Roof of a folding pocket quadcopter. Datum: floor z 0, nose −x, mm.
- Chassis: seam z 12.5, sides y ±33. Four 1.7 screws from below, x −54.5/56, y ±11.5, heads z 17.8; pillar sockets 3.75, floor z 19.
- Arm journals 7, y ±27.8: x −50.5, z 16–18.5; x 52, z 15–17.5. Swing 112°; lift 0.36 N at 42; leads exit inward.
- Stowed 66 propellers: hubs (−9.1, ±20.5) to z 23.8; (10.1, ±24.9) to z 20.5.
- Cover glued over middle 24; pegs 1.75, x −52/11/55, y ±6.5.
- Button x 22: flange 14.2, underside z 27.75, travel 0.25; stem 3.4 × 1.3.
- Camera pins 2.5 on seam, x −59.2; drum 8.8 wide; cover's slot ends z 19.5.
- Lenses 16 × 5.6 on seam: nose y ±22.7, turned 16°; tail y 0.
- Nose electronics need an air outlet.
- 60,000 yearly.

Weight counts in the air, so I mould the shell in ABS with a 0.9 mm skin and get stiffness from shape: an arched roof, two bay walls, which draft thickens from 0.95 mm at the seam to about 1.25 mm at the roof, and raised panels. The panels are hollow underneath, which leaves most of their wall at 1.25 mm instead of 1.7 mm, and at 0.9 mm in their recesses. Long inside corners have a 0.5 mm radius.

Each journal turns in a tower 9.4 mm across with a 7.2 mm bore. A chamfer at its mouth finds the journal as the shell comes down, and a 2.8 mm slot lets the leads out. Four bosses drop into the pillar sockets and take the screws.

The side faces lean 3°, because the mould halves shut on each other where the bays open. Under the glued cover I leave out two windows, 57 x 20 and 20 x 20 mm, which saves about 1.4 g. The camera slot runs 1.2 mm past the cover's, so the cover alone stops the camera as it tilts up. Slots in the bay walls let the warm air out.

The part in FreeCAD (millimetres):

```python
"""Top shell."""

import math
import FreeCAD as App
import Part
from FreeCAD import Vector

HALF_WIDTH = 33
SEAM = 12.5  # where top shell and chassis meet
WALL = 0.9
RIB = 1.0
ROOF_RIB = 0.95
DRAFT, BOSS_DRAFT = 0.5, 0.9  # ribs and short bosses, and tall bosses
SHUT_OFF = 3  # the draft of faces where the halves of a mould shut on each other
SIDE_DRAFT = SHUT_OFF  # the bays open in the side faces
BEVEL, BEVEL_LEAN = 0.7, 1.5  # round the side faces; it leans in with them
COVE, COVE_LAND = 0.5, 0.8  # the radius of inside corners, and the plain roof that is left for it beside a wall
CROWN_FALL = 5  # from the middle of the roof to its sides
ROOF = [(-66.7, 11.3, -59.8, 11.3), (-66.5, 17.2, -59.7, 16.2), (-63.8, 24.2, -59, 20.2), (-54, 29.5, -52, 24),
        (-36, 30.2, -34, 26), (0, 30.8, 0, 25.8), (36, 30.4, 34, 25.4), (56, 28.3, 50, 23.8),
        (65.3, 23.3, 59.3, 22), (68, 16.8, 61.1, 16.2), (68.2, 11.3, 61.3, 11.3)]
PANEL_HIGH, RECESS_DEEP = 0.8, 0.35
FRONT_PANEL = [(-63.5, 11), (-63.5, 12.8), (-54.6, 22.4), (-51.4, 29), (-18.6, 29), (-5.8, 11)]
REAR_PANEL = [(8.2, 11), (22.8, 28.4), (53.8, 28.4), (57, 22.4), (63, 12.8), (63, 11)]
FRONT_RECESS = [(-27.8, 16), (-34.4, 25.6), (-12, 25.6), (-6, 16)]
REAR_RECESS = [(8, 15.8), (16, 25.2), (37, 25.2), (29.4, 15.8)]
SPINE_HALF = 12.3
GLUE = 0.05
PEGS = [(x, y) for x in (-52, 11, 55) for y in (-6.5, 6.5)]
PEG_D = 1.8
ROOF_WINDOWS, ROOF_WINDOW_WIDE = [(-20.5, 57), (42, 20)], 20  # middle and length; they save weight under the glued cover
WAIST = 12.4  # half the width between the bays
BAY_ANGLE, BAY_R, BAY_DRAFT = 50, 14, 0.55  # the bays' end walls
FRONT_X, REAR_X, PIVOT_Y = -50.5, 52, 27.8
FRONT_Z, REAR_Z = 11, 10  # height of the arms' axes
FRONT_TOE, REAR_TOE = 10, 4  # how far the folded arms point inward
SWING = 112
PLAY = 0.2
JOURNAL_D = 7
TOWER_R, TOWER_LEAD_IN = 4.7, 0.6
LEAD_SLOT = 2.8  # where the leads leave a tower
KNUCKLE_R = 4.75
KNUCKLE_UP = 5
CAMERA_X = -59.2
DRUM_WIDE = 8.8
PIN_D = 2.5
RING_GAP = 0.8
SLOT_HALF = 4.7
SLOT_HIGH = 19.5
LENS_LONG = 16
LENS_HIGH = 5.6
LENS_Y = 22.7
LENS_YAW = 16
BUTTON_X = 22
FLANGE_D = 14.2
FLANGE_Z = 27.75
STEM_LONG = 3.4
STEM_WIDE = 1.3
SWITCH_TRAVEL = 0.25
BUTTON_PLAY = 0.3  # the button rests on the switch, with this room above its flange, and below it once the switch is shut
WELL_Z = FLANGE_Z - SWITCH_TRAVEL - BUTTON_PLAY
NOSE_VENTS = (-36, -32, -28)
NOSE_VENT_WIDE = 1.6
NOSE_VENT_TOP = 25
BODY_SCREW = 1.7
PILOT = 0.8
BODY_SCREWS = [(x, y) for x in (-54.5, 56) for y in (-11.5, 11.5)]
SPIGOT_Z = 19
SPIGOT_D = 3.6

UP = Vector(0, 0, 1)


class Corner:
    """One of the four folds. hand is +1 where the arm opens, and its rotor turns, anticlockwise from above."""

    def __init__(self, front, side):
        self.front, self.side, self.hand = front, side, side if front else -side
        self.x, self.y, self.z = FRONT_X if front else REAR_X, side * PIVOT_Y, FRONT_Z if front else REAR_Z
        self.bearing = -side * FRONT_TOE if front else 180 + side * REAR_TOE
        self.to_wall = side * (95 if front else 85)  # directions from the pivot to the bay's wall and to the leads' slot
        self.to_slot = -side * 90


CORNERS = [Corner(front, side) for front in (True, False) for side in (-1, 1)]


def slab(x0, x1, y0, y1, z0, z1):
    return Part.makeBox(abs(x1 - x0), abs(y1 - y0), abs(z1 - z0), Vector(min(x0, x1), min(y0, y1), min(z0, z1)))


def prism(points, along):
    return Part.Face(Part.makePolygon(points + points[:1])).extrude(along)


def slot_prism(long, wide, z0, z1):
    """A slot with round ends, lengthwise along x and centred on the z axis."""
    r = wide / 2
    h = long / 2 - r
    a, b, c, d = Vector(-h, -r, z0), Vector(h, -r, z0), Vector(h, r, z0), Vector(-h, r, z0)
    wire = Part.Wire([Part.makeLine(a, b), Part.Arc(b, Vector(h + r, 0, z0), c).toShape(),
                      Part.makeLine(c, d), Part.Arc(d, Vector(-h - r, 0, z0), a).toShape()])
    return Part.Face(wire).extrude(Vector(0, 0, z1 - z0))


def post(x, y, z0, z1, d, draft=DRAFT, seam=0):
    """A round post, d across at z0, that grows toward z1 by the draft (or shrinks, if that is negative). Its face closes in the direction seam."""
    high = z1 - z0
    cone = Part.makeCone(d / 2, d / 2 + high * math.tan(math.radians(draft)), high, Vector(x, y, z0))
    return cone.rotated(Vector(x, y, z0), UP, seam)


def lead_in(x, y, z, d, size, seam=0):
    """The chamfer of a bore of d, whose mouth lies at z and which runs up."""
    cone = Part.makeCone(d / 2 + size, d / 2 - 0.1, size + 0.1, Vector(x, y, z))
    return cone.rotated(Vector(x, y, z), UP, seam)


def rib(x0, x1, y0, y1, z0, z1, draft=DRAFT):
    """A rib of that plan at z0, that grows toward z1 by the draft."""
    up = math.copysign(1, z1 - z0)
    grow = abs(z1 - z0) * math.tan(math.radians(draft))
    x0, x1 = sorted((x0, x1))
    w0, w1 = sorted((-up * y0, -up * y1))
    wedge = Part.makeWedge(x0, up * z0, w0, w0 - grow, x0 - grow, x1, up * z1, w1, w1 + grow, x1 + grow)
    return wedge.rotated(Vector(0, 0, 0), Vector(1, 0, 0), up * 90)


def shifted(points, by, closed=False):
    """The corners of a polygon whose sides have moved to their left."""
    moved = []
    for k, (u, v) in enumerate(points):
        sides = [(points[k - 1], (u, v))] * (k > 0 or closed) + [((u, v), points[(k + 1) % len(points)])] * (k < len(points) - 1 or closed)
        a, b = (Vector(p[1] - q[1], q[0] - p[0], 0).normalize() for p, q in (sides[0], sides[-1]))
        mitre = (a + b) * (by / (1 + a.dot(b)))
        moved.append((u + mitre.x, v + mitre.y))
    return moved


def profile(y, offset=0.0):
    """The body's side view at y, offset outward. The crown is flat in the middle and falls toward the sides."""
    share = ((y / HALF_WIDTH) ** 2 + (y / HALF_WIDTH) ** 4) / 2
    poles = shifted([(x + (xs - x) * share, z + (zs - z) * share) for x, z, xs, zs in ROOF], offset)
    spans = len(poles) - 3
    curve = Part.BSplineCurve()
    curve.buildFromPolesMultsKnots([Vector(x, y, z) for x, z in poles], [4] + [1] * (spans - 1) + [4],
                                   [k / spans for k in range(spans + 1)], False, 3)
    return curve


def section(y, offset):
    curve = profile(y, offset)
    return Part.Wire([curve.toShape(), Part.makeLine(curve.EndPoint, curve.StartPoint)])


def roof_z(x, y, offset=0.0):
    curve, low, high = profile(y, offset), 0.0, 1.0
    for _ in range(16):
        middle = (low + high) / 2
        low, high = (middle, high) if curve.value(middle).x < x else (low, middle)
    return curve.value(low).z


def hull(offset=0.0):
    """The smooth body above the seam, a little wider than the side faces. An inner one keeps its distance where the crown falls."""
    sections = []
    for k in range(-4, 5):
        y = k * (HALF_WIDTH + 2) / 4
        slope = CROWN_FALL * (y / HALF_WIDTH ** 2 + 2 * y ** 3 / HALF_WIDTH ** 4) if offset < 0 else 0
        sections.append(section(y, offset * math.hypot(1, slope)))
    body = Part.makeLoft(sections, True, False, False, 8)
    return body.common(slab(-80, 80, -40, 40, SEAM, 40)).Solids[0]


def cheeks():
    """What is trimmed from both sides of a hull: the drafted side faces and their bevels."""
    rise, trim = 20, []
    for side in (-1, 1):
        edge, lean = HALF_WIDTH, 20 * math.tan(math.radians(SIDE_DRAFT))
        outline = [(edge + lean, SEAM - rise), (edge - lean, SEAM + rise), (45, SEAM + rise), (45, SEAM - rise)]
        trim.append(prism([Vector(-80, side * y, z) for y, z in outline], Vector(160, 0, 0)))
        cone = Part.makeLoft([section(side * (edge - BEVEL + d), -d) for d in (-1.5, 2)], True, True)
        bevel = slab(-80, 80, side * (edge - BEVEL - 1), side * (edge - BEVEL + 1.8), SEAM - 0.5, SEAM + rise).cut(cone)
        trim.append(bevel.rotated(Vector(0, side * edge, SEAM), Vector(1, 0, 0), side * BEVEL_LEAN))
    return trim


def panel(outline, side):
    """A raised panel of the roof, with sloping edges."""
    wires = []
    for grow, offset, level in ((0.75, None, SEAM + 2), (0.75, -0.4, None), (-0.3, PANEL_HIGH + 0.4, None), (-0.3, None, 36)):
        corners, edges = shifted(outline, grow, closed=True), []
        for (x0, y0), (x1, y1) in zip(corners, corners[1:] + corners[:1]):
            plan = [(x0 + (x1 - x0) * k / 10, y0 + (y1 - y0) * k / 10) for k in range(11)]
            curve = Part.BSplineCurve()
            curve.interpolate(Points=[Vector(x, side * y, level or roof_z(x, y, offset)) for x, y in plan],
                              Parameters=[k / 10 for k in range(11)])
            edges.append(curve.toShape())
        wires.append(Part.Wire(edges))
    raised = Part.makeLoft(wires, True, True).common(hull(PANEL_HIGH))
    return raised.common(slab(-80, 80, side * (SPINE_HALF + 0.1), side * 40, 0, 40))


def panel_core(outline, side):
    """The hollow under a raised panel. It leaves a wall of 1.25, and of 0.9 under the recess. It ends short of the coves of walls, towers and bosses."""
    plan = [Vector(x, side * max(y, SPINE_HALF + 1.1), SEAM + 3) for x, y in shifted(outline, -0.7, closed=True)]
    plan = [p for k, p in enumerate(plan) if (p - plan[k - 1]).Length > 0.001]  # two corners meet at the spine
    lands = [bay(side, 40, ROOF_RIB + COVE_LAND).cut(bay(side, 41, -COVE_LAND - 0.3)),
             *(post(c.x, c.y, SEAM, 40, 2 * (TOWER_R + COVE_LAND), seam=c.to_wall) for c in CORNERS),
             *(post(x, y, SEAM, 40, SPIGOT_D + 2 * COVE_LAND) for x, y in BODY_SCREWS)]
    return prism(plan, Vector(0, 0, 20)).common(hull(PANEL_HIGH - RECESS_DEEP - WALL)).cut(lands)


def recess(outline, side):
    return prism([Vector(x, side * y, 20) for x, y in outline], Vector(0, 0, 15)).cut(hull(PANEL_HIGH - RECESS_DEEP))


def bay(side, to_z, wall=0.0):
    """A side bay from the seam to to_z; with wall, the bay and its wall together. Both have draft."""
    run = (PIVOT_Y - WAIST) / math.tan(math.radians(BAY_ANGLE))
    corners = [(FRONT_X, 40), (FRONT_X, PIVOT_Y), (FRONT_X + run, WAIST), (REAR_X - run, WAIST), (REAR_X, PIVOT_Y), (REAR_X, 40)]
    lean, wires = math.tan(math.radians(BAY_DRAFT)) * abs(to_z - SEAM), []
    half = math.radians(BAY_ANGLE / 2)
    for z, grow in ((SEAM, wall), (to_z, wall + lean if wall else -lean)):
        points = [Vector(x, side * y, z) for x, y in shifted(corners, -grow, closed=True)]
        radius, arcs = BAY_R + grow, []
        for before, corner, after in (points[1:4], points[2:5]):
            a, b = (before - corner).normalize(), (after - corner).normalize()
            reach = radius * math.tan(half)
            middle = corner + (a + b).normalize() * (radius / math.cos(half) - radius)
            arcs.append((corner + a * reach, middle, corner + b * reach))
        first, second = arcs
        straight = Part.makePolygon([second[2], points[4], points[5], points[0], points[1], first[0]])
        wires.append(Part.Wire(straight.Edges + [Part.Arc(*first).toShape(), Part.makeLine(first[2], second[0]), Part.Arc(*second).toShape()]))
    return Part.makeLoft(wires, True, True)


def swing_room(corner, z0, z1):
    """The room in which a knuckle swings, about its pivot. Its two straight sides are the stops."""
    half = KNUCKLE_R + 0.02
    turn = App.Rotation(UP, SWING)
    opened = [turn.multVec(Vector(x, half, 0)) for x in (14, 0)]
    outline = [Vector(0, -half, 0), Vector(14, -half, 0), Vector(14, 14, 0), *opened]
    room = prism([Vector(p.x, corner.hand * p.y, z0) for p in outline], Vector(0, 0, z1 - z0))
    room = room.fuse(Part.makeCylinder(KNUCKLE_R + PLAY + 0.1, z1 - z0, Vector(0, 0, z0))).removeSplitter()
    return room.rotated(Vector(0, 0, 0), UP, corner.bearing).translated(Vector(corner.x, corner.y, 0))


def side_walls(to_z, thick):
    inner = HALF_WIDTH - thick
    return [rib(x0, x1, side * inner, side * 36, SEAM, to_z, SIDE_DRAFT) for side in (-1, 1) for x0, x1 in ((-75, FRONT_X - 1), (REAR_X + 1, 75))]


NOSE_X = profile(LENS_Y).StartPoint.x
HEADLIGHTS = [(Vector(NOSE_X, side * LENS_Y, SEAM), -side * LENS_YAW) for side in (-1, 1)]  # place and yaw
TAIL_LIGHT = (Vector(ROOF[-1][0], 0, SEAM), 0)


def lens_notches(gap):
    notch = slot_prism(LENS_LONG + 0.3, LENS_HIGH + 2 * gap, -2.4, 2.4)
    notch = notch.rotated(Vector(0, 0, 0), Vector(1, 1, 1), 120)  # lengthwise along y, and through along x
    return [notch.rotated(Vector(0, 0, 0), UP, yaw).translated(place) for place, yaw in (*HEADLIGHTS, TAIL_LIGHT)]


def camera_cradles(to_z, thick):
    return [rib(-70, CAMERA_X + 3, side * (DRUM_WIDE / 2 + RING_GAP), side * (DRUM_WIDE / 2 + RING_GAP + thick), SEAM, to_z) for side in (-1, 1)]


def camera_eyes():
    return Part.makeCylinder((PIN_D + PLAY) / 2, 16, Vector(CAMERA_X, 8, SEAM), Vector(0, -1, 0))


def coved(room):
    """A room under the roof, rounded where its ceiling meets walls and bosses."""
    ceiling = max((face for face in room.Faces if isinstance(face.Surface, Part.BSplineSurface)), key=lambda face: face.Area)
    edges = [e for e in ceiling.Edges if abs(e.CenterOfMass.y) < HALF_WIDTH + 1.5 and e.CenterOfMass.z > SEAM + 0.1]
    return room.makeFillet(COVE, edges)


def tower_bore(corner):
    """The upper bearing of a knuckle, with a slot toward the middle of the body for the leads."""
    bore = post(corner.x, corner.y, corner.z + KNUCKLE_UP, 32, JOURNAL_D + PLAY, -DRAFT, corner.to_slot)
    slot = rib(corner.x - LEAD_SLOT / 2, corner.x + LEAD_SLOT / 2, corner.y, corner.y - corner.side * (TOWER_R + 1), SEAM, 32, -DRAFT)
    return [coved(bore.common(hull(-WALL)).Solids[0]), slot.common(hull(-WALL - 0.1))]


def stem(z0, z1, grow=0.0):
    """The button's flat stem, which keeps it from turning."""
    return rib(-(STEM_LONG + grow) / 2, (STEM_LONG + grow) / 2, -(STEM_WIDE + grow) / 2, (STEM_WIDE + grow) / 2, z0, z1)


def button_well():
    return post(BUTTON_X, 0, WELL_Z, 33, FLANGE_D + 2 * PLAY, 1)


def nose_vents(to_z):
    """They are open toward the seam."""
    past = SEAM - 0.5
    return [rib(x - NOSE_VENT_WIDE / 2, x + NOSE_VENT_WIDE / 2, side * (WAIST - 1.6), side * (WAIST + 3.5), to_z, past, 0.6) for x in NOSE_VENTS for side in (-1, 1)]


def make_top_shell():
    inside = bay(-1, 32, ROOF_RIB).fuse([bay(1, 32, ROOF_RIB), *side_walls(32, RIB)])
    inside = inside.cut([bay(side, 33) for side in (-1, 1)])
    inside = inside.fuse([
        *(post(c.x, c.y, SEAM, 30, 2 * TOWER_R, seam=c.to_wall) for c in CORNERS),
        *camera_cradles(30, RIB),
        *(post(x, y, SPIGOT_Z, 32, SPIGOT_D, BOSS_DRAFT) for x, y in BODY_SCREWS),
        post(BUTTON_X, 0, WELL_Z - RIB, 32, FLANGE_D + 2 * PLAY + 2 * RIB, 1),
        stem(FLANGE_Z - 3, FLANGE_Z, PLAY + 2 * RIB).translated(Vector(BUTTON_X, 0, 0)),
    ]).removeSplitter()
    rooms = sorted(hull(-WALL).cut(inside).Solids, key=lambda room: room.Volume)[-3:]  # the two bays, and the middle

    panels = []
    for side in (-1, 1):
        panels.append(panel(FRONT_PANEL, side).cut(recess(FRONT_RECESS, side)))
        panels.append(panel(REAR_PANEL, side).cut(recess(REAR_RECESS, side)))
    shell = hull().fuse(panels).removeSplitter()
    shell = shell.cut([coved(room) for room in rooms])
    shell = shell.cut([tool for corner in CORNERS for tool in tower_bore(corner)])
    shell = shell.cut([lead_in(c.x, c.y, c.z + KNUCKLE_UP + PLAY, JOURNAL_D + PLAY, TOWER_LEAD_IN, c.to_slot) for c in CORNERS])
    shell = shell.cut([swing_room(c, c.z, c.z + KNUCKLE_UP + PLAY) for c in CORNERS])
    shell = shell.cut([panel_core(outline, side) for outline in (FRONT_PANEL, REAR_PANEL) for side in (-1, 1)])
    for trim in cheeks():
        shell = shell.cut(trim)
    shell = shell.cut(lens_notches(PLAY - GLUE))
    shell = shell.cut(slab(-75, CAMERA_X, -SLOT_HALF, SLOT_HALF, 0, SLOT_HIGH + 1.2))
    shell = shell.cut(camera_eyes())
    shell = shell.cut(button_well())
    shell = shell.cut(stem(FLANGE_Z - 4, FLANGE_Z, PLAY + 0.1).translated(Vector(BUTTON_X, 0, 0)))
    shell = shell.cut([post(x, y, SPIGOT_Z, roof_z(x, y, -WALL) - 0.4, PILOT * BODY_SCREW, -0.25) for x, y in BODY_SCREWS])

    # the middle pegs locate the glued cover, and the others have room lengthwise
    shell = shell.cut([slot_prism(PEG_D + (0.3 if abs(x) < 20 else 0.8), PEG_D + PLAY, 25, 32).translated(Vector(x, y, 0)) for x, y in PEGS])
    for x, long in ROOF_WINDOWS:
        opening = slab(x - long / 2, x + long / 2, -ROOF_WINDOW_WIDE / 2, ROOF_WINDOW_WIDE / 2, SEAM + 13, SEAM + 20)
        upright = [e for e in opening.Edges if e.BoundBox.ZLength > 6]
        shell = shell.cut(opening.makeFillet(3, upright))
    shell = shell.cut(nose_vents(NOSE_VENT_TOP))
    return shell.removeSplitter()


result = make_top_shell()
Part.show(result)
```
